- Needed: 2,000 a year for new vacuum grippers, plus spares.
- The part is the gripper's contact face. It seals on cartons, boards and film packs and divides the face into separate suction cells.
- It mounts under a flat metal plate, 215 x 75 mm, with corners of 5.5 mm radius. Datum: plate centre.
- The plate has 24 air holes of 1.3 mm at 32 mm pitch, six to a row. Rows y -24 and 8 start at x -88; rows y -8 and 24 start at x -72. Each must open into its own cell.
- The cells together hold at least 162 N at -0.6 bar.
- The face seals over steps of 2 mm.
- It wears, and the user replaces it on site with hand tools.

162 N at 0.06 N/mm² needs 2,700 mm², or 112 mm² for each of 24 cells. That is a 12 mm hole at the least. Holes of 13 mm give 3,186 mm² and 191 N.

The staggered pattern leaves 9.6 mm of foam between neighbouring cells and 7 mm at the long edges. Larger cells would hold more but thin that outer seal, which is the first to meet an uneven carton.

Soft EPDM sponge, 10 mm thick, takes a 2 mm step with a fifth of its thickness. A thicker pad would follow more but let the load sway.

The pad is a flat outline with round holes, so a steel-rule die cuts it from sheet in one stroke. The sheet is self-adhesive: the user peels off the worn pad and sticks on the next. It covers the plate's full 215 x 75 mm, so no metal edge faces the goods.

The model, in OpenSCAD:

```openscad
// Foam pad. The origin is the middle of the face toward the goods; the face at z = 10 carries the adhesive and goes on the plate.
// Turned over, the staggered cells miss the plate's air holes.

$fn = 96;

PAD_T = 10;
PLATE_L = 215;
PLATE_W = 75;
CELL_D = 13;
CELL_PITCH = 32;
ROW_PITCH = 16;
ROWS = 4;
CELLS_IN_ROW = 6;
CELLS = [for (j = [0 : ROWS - 1], i = [0 : CELLS_IN_ROW - 1])
    [(i - (CELLS_IN_ROW - 1) / 2 + (j % 2 - 0.5) / 2) * CELL_PITCH, (j - (ROWS - 1) / 2) * ROW_PITCH]];
PAD_R = 2;

module foam_pad() {
    linear_extrude(height = PAD_T)
        difference() {
            offset(r = PAD_R)
                offset(delta = -PAD_R)
                    square([PLATE_L, PLATE_W], center = true);
            for (p = CELLS)
                translate(p)
                    circle(d = CELL_D);
        }
}

foam_pad();
```
